A laser scanner turns on top of a robot vacuum cleaner. This part is the fixed wall round it. Heights are from the floor, radii from the scanner's axis, angles anticlockwise from the robot's left.

- Scanner head: radius 30.5 mm, top at 91.2. Its optics look out between 79.5 and 86.9. Belt and pulley end at 60.
- Seen from the axis, at most 20 degrees of the circle may be covered.
- The wall passes a 76.8 mm hole in the deck, at 69.8 to 72.8, and a 77.2 mm hole in the panel, up to 75.4.
- Four deck bosses for 2.2 mm screws face down at 64, on radius 44, at 30, 150, 210 and 330 degrees.
- It carries a cap 64 mm across, underside at 93.4, with a ring 1 mm deep below it, 59.8 mm outside.
- If the robot jams under furniture, its wheels push the top edge sideways with 30 N.
- Visible, indoors; 100,000 a year.

The optics need an open band and the cap needs support, so the wall is cut by three openings from 79 to 87.3 mm. Three posts of 6 degrees remain and cover 18 degrees at mid-height.

A post alone is under 2 mm thick, so each has a rib behind it, 2.8 mm wide and running in to radius 31.7. That leaves 1.2 mm to the turning head. If one post took all 30 N, its ends would see 30 × 8.3/2 = 125 N·mm. On a section modulus of about 7 mm³ that is 18 MPa, which PC-ABS bears. The openings' corners have radii of only 0.8 mm, because they reach into the optics' band. With 2 mm, each of the six upper corners would stand out by 0.8 mm at 86.9 mm, or 1.3 degrees, and 26 degrees would be covered there, 6 too many. With 0.8 mm each stands out by 0.1 mm, or 0.2 degrees, so 19 degrees are covered. Even if such tight corners raise the stress by half, it is 27 MPa, which PC-ABS still bears.

I mould it in one piece, with three slides for the openings. Four ears, 2 mm thick, lie under the deck's bosses, so the screws stay hidden. A ledge at 93.4 mm takes the cap, which is welded in.

The model, in FreeCAD:

```python
"""Turret guard."""

import math

import FreeCAD as App
import Part
from FreeCAD import Vector

THIN = 2
DRAFT = 0.6
CLEAR = {2.2: 2.5, 2.9: 3.2}
TURRET_R = 37.7
TURRET_IN_R = 35.4
HEIGHT = 95
SCAN_SLOT, POST_ARC, CAP_R, CAP_Z = (79, 87.3), 6, 32, 93.4
GUARD_Z, TURRET_EAR_R = 62, 44
POST_BEARINGS = (-90, 30, 150)
GUARD_EARS = (30, 150, 210, 330)
HEAD_R = 30.5

ORIGIN, UP = Vector(0, 0, 0), Vector(0, 0, 1)


def rect(x0, x1, y0, y1, z):
    return Part.makePolygon([Vector(x0, y0, z), Vector(x1, y0, z), Vector(x1, y1, z), Vector(x0, y1, z), Vector(x0, y0, z)])


def turned(profile, arc=360):
    """A profile of (radius, z), revolved about z."""
    points = [Vector(r, 0, z) for r, z in profile]
    face = Part.Face(Part.makePolygon(points + points[:1]))
    return Part.makeSolid(face.revolve(ORIGIN, UP, arc).Shells[0])


z0, z1 = SCAN_SLOT
guard = turned([(TURRET_IN_R + 0.3, GUARD_Z), (TURRET_R + 0.4, GUARD_Z), (TURRET_R + 0.4, GUARD_Z + THIN), (TURRET_R + 0.2, z0 - 1.2), (TURRET_R - 0.7, z0), (TURRET_R - 0.7, z1),
                (TURRET_R, z1), (TURRET_R - 1.2, CAP_Z + 0.1), (TURRET_R - 2, CAP_Z + 0.8), (CAP_R + 0.3, HEIGHT - 0.5), (CAP_R + 0.3, CAP_Z), (CAP_R - 2, CAP_Z), (CAP_R - 2, CAP_Z - 1.3),
                (TURRET_IN_R - 0.4, CAP_Z - 1.3)])

opening = turned([(CAP_R + 1, z0), (TURRET_R + 3, z0), (TURRET_R + 3, z1), (CAP_R + 1, z1)], 120 - POST_ARC)
radial = [e for e in opening.Edges if isinstance(e.Curve, (Part.Line, Part.LineSegment)) and e.BoundBox.ZLength < 0.01]
opening = opening.makeFillet(0.8, radial)  # larger radii would cover too much of the optics' band
for a in POST_BEARINGS:
    guard = guard.cut(opening.rotated(ORIGIN, UP, a + POST_ARC / 2))

# a rib behind each post takes knocks
rib_top, rib_bottom = CAP_Z - 1.3, GUARD_Z + THIN
lean = (rib_top - rib_bottom) * math.tan(math.radians(DRAFT))
rib = Part.makeLoft([rect(HEAD_R + 1.2 + lean, TURRET_R - 1.4 - lean, -1.4 + lean, 1.4 - lean, rib_bottom),
                     rect(HEAD_R + 1.2, TURRET_R - 1.4, -1.4, 1.4, rib_top)], True, True)

ear = Part.makeBox(TURRET_EAR_R + 3.5 - (TURRET_R - 1.5), 10, THIN, Vector(TURRET_R - 1.5, -5, GUARD_Z))
ear = ear.makeFillet(1.5, [e for e in ear.Edges if e.BoundBox.ZLength > THIN / 2])
ear = ear.cut(Part.makeCylinder(CLEAR[2.2] / 2, THIN + 2, Vector(TURRET_EAR_R, 0, GUARD_Z - 1)))

ribs = [rib.rotated(ORIGIN, UP, a) for a in POST_BEARINGS]
ears = [ear.rotated(ORIGIN, UP, a) for a in GUARD_EARS]
guard = guard.multiFuse(ribs + ears).removeSplitter()

result = guard
Part.show(result)
```
